Four of these posts carry the cross beam of a travelling portal, and each machine has two portals, so 240 are needed a year. A post stands on a 12.7 mm base plate and ends under a 9.5 mm top plate, 654.8 mm higher. Both plates have four 13.5 mm holes on a 45 mm square about the post's axis. Brackets, hinges and cross rails are attached to its sides at several heights. Their holes lie 22.5 mm either side of the axis, and the fitter must be able to shift them up and down when setting the portal. The worst load comes when a runaway carriage on the beam hits its stop: 2.7 kN sideways, shared by the tops of four posts. Neighbouring posts leave a 90 mm square for each.

Side fittings that must shift in height call for slots, not drilled holes. Stock T-slot profile, 90 x 90 mm on a 45 mm grid, has two slots of 10 mm in each face, exactly 22.5 mm off the axis. Its four cores lie on the same 45 mm square as the plates' holes. So 6063-T6 profile is sawn to 654.8 mm and needs no work on its sides.

The cores are tapped M12, 24 mm deep, at both ends. An M12 x 30 screw then engages 17.3 mm through the base plate and 20.5 mm through the top plate, without bottoming.

Taken as a free cantilever, a post sees 675 N x 0.655 m = 442 N m at its foot. Over screws 45 mm apart that is about 4.9 kN each, which M12 carries easily. The profile is anodised with its threads left bare.

The model, in CadQuery:

```python
"""Upright."""

import cadquery as cq

BOTH = (-1, 1)
HEAVY_PLATE = 12.7
TABLE_TOP = 660
PAD_T = 9.525
RESIN_T = 2
BLOCK_H = 36
PAD_TOP = TABLE_TOP + PAD_T
RAIL_Z = PAD_TOP + RESIN_T
SLOT_MOUTH, SLOT_LIP, SLOT_W, SLOT_SHOULDER, SLOT_DEPTH, CORE_D, WEB = 10, 4, 20, 9, 14, 10.2, 2.4
POST, BEAM = 90, 100
GRID = POST / 2
CORES = [(sx * GRID / 2, sy * GRID / 2) for sx in BOTH for sy in BOTH]
BASE_Z = RAIL_Z + BLOCK_H
BASE_TOP = BASE_Z + HEAVY_PLATE
BEAM_Z = 1325
BEAM_TOP = BEAM_Z + BEAM / 2
UPRIGHT_L = BEAM_TOP - BASE_TOP
CORE_THREAD = 24


def holes(d, points, z0, z1):
    return cq.Workplane("XY", origin=(0, 0, z0)).pushPoints(points).circle(d / 2).extrude(z1 - z0)


def profile_section(cell, nx, ny):
    """A T-slot profile of nx by ny cells: a core in each cell, a slot in each outer face of a cell."""
    w, h, web_foot = cell * nx / 2, cell * ny / 2, SLOT_W / 2 + WEB
    slot = [(SLOT_MOUTH / 2, 0), (SLOT_MOUTH / 2, -SLOT_LIP), (SLOT_W / 2, -SLOT_LIP), (SLOT_W / 2, -SLOT_SHOULDER), (SLOT_MOUTH / 2, -SLOT_DEPTH)]
    slot = [(-u, v) for u, v in slot] + slot[::-1]
    xs, ys = ([cell * (k - (n - 1) / 2) for k in range(n)] for n in (nx, ny))
    pocket, room = cell / 2 - web_foot - WEB, cell - 12 - 2 * WEB
    places = [cq.Location((x, s * h, 0), (0, 0, 1), 90 - 90 * s) for x in xs for s in BOTH]
    places += [cq.Location((s * w, y, 0), (0, 0, 1), -90 * s) for y in ys for s in BOTH]
    section = (
        cq.Sketch()
        .rect(2 * w, 2 * h)
        .vertices()
        .fillet(3)
        .reset()
        .push(places)
        .polygon(slot + slot[:1], mode="s")
        .reset()
        .rarray(cell, cell, nx, ny)
        .circle(CORE_D / 2, mode="s")
        .reset()
        .rarray(2 * (w - WEB) - pocket, 2 * (h - WEB) - pocket, 2, 2)
        .rect(pocket, pocket, mode="s")
        .reset()
        .rect(2 * (w - WEB), cell - 2 * web_foot, mode="s")
    )
    if nx > 1:
        section = section.rect(cell - 2 * web_foot, 2 * (h - WEB), mode="s").rect(room, room, mode="s")
    return section


upright = (
    cq.Workplane("XY")
    .placeSketch(profile_section(GRID, 2, 2))
    .extrude(UPRIGHT_L)
    .cut(holes(12, CORES, 0, CORE_THREAD))
    .cut(holes(12, CORES, UPRIGHT_L - CORE_THREAD, UPRIGHT_L))
)

result = upright
```
